We need the load-bearing top of a platform cart's welded frame, 3,000 a year. Datum: centre of its top face, x lengthwise, z up.

- A crossmember 70 mm wide at x = 0 and a channel at each end are welded underneath. All are 401 mm long across the cart, their upper corners are chamfered 3 mm to clear a bend, and their ends need something to weld to.
- Two stiffeners at y = ±60 run out each way from the crossmember. They are U sections, 50 wide, 48 deep and 2 mm thick.
- Handle sockets back onto both ends, at x = ±609.5.
- A tread sheet lies on top, held by 4.8 mm rivets at (50, 185), (-50, -185) and (±580, ±185).

The cart carries 8,900 N, evenly spread, and rests on its crossmember. That gives 1,205 N·m at x = ±35, shared with the stiffeners. Stay within 415 mm of width, and leave the sides open lower than 60 mm below the top for a hex key. It is painted 0.08 mm thick after welding and used indoors.

Each half of the pan is a cantilever, so it needs depth. I fold both long edges down into 50 mm skirts, which also give the cross pieces' ends a face to weld to and stop short of the key's opening.

The sheet is 2 mm S355. Alone, pan and skirts would see about 397 MPa at the skirts' lower edge. With the two stiffeners the section modulus rises to about 16,100 mm³ and the stress falls to 75 MPa.

The width of 406 mm is the 401 mm of the cross pieces, 1 mm of room and two walls. The length is 1,219 mm, flush with the sockets' backs.

It is laser cut and folded on the brake with a 3 mm inside radius, which calls for a cold-forming grade of S355. The rivet holes are 5.1 mm, which leaves room for paint, and their edges stay 10 mm clear of the bends.

The part in CadQuery (millimetres):

```python
"""Deck pan."""

import cadquery as cq

DECK_L = 1219
DECK_W = 406
SKIRT_H, PAN_BEND, PAN_T = 50, 3, 2
RIVET_HOLE = 5.1
RIVET_X, RIVET_MID_X, RIVET_Y = 580, 50, 185  # the middle pair stands beside the crossmember, and locates the sheet
MID_RIVETS = [(s * RIVET_MID_X, s * RIVET_Y) for s in (-1, 1)]
CORNER_RIVETS = [(i * RIVET_X, j * RIVET_Y) for i in (-1, 1) for j in (-1, 1)]
RIVETS = MID_RIVETS + CORNER_RIVETS


def u_section(width, depth, t, radius):
    """Sheet folded to a U that stands on its web, with this inside radius."""
    inside = (
        cq.Sketch()
        .push([(0, t + depth / 2)])
        .rect(width - 2 * t, depth)
        .reset()
        .vertices("<Y")
        .fillet(radius)
        .reset()
    )
    return (
        cq.Sketch()
        .push([(0, depth / 2)])
        .rect(width, depth)
        .reset()
        .vertices("<Y")
        .fillet(radius + t)
        .reset()
        .face(inside, mode="s")
    )


section = u_section(DECK_W, SKIRT_H, PAN_T, PAN_BEND).moved(cq.Location((0, 0, 0), (0, 0, 1), 180))

pan = (
    cq.Workplane("YZ")
    .workplane(offset=-DECK_L / 2)
    .placeSketch(section)
    .extrude(DECK_L)
    .faces(">Z")
    .workplane(origin=(0, 0, 0))
    .pushPoints(RIVETS)
    .hole(RIVET_HOLE)
)

result = pan
```
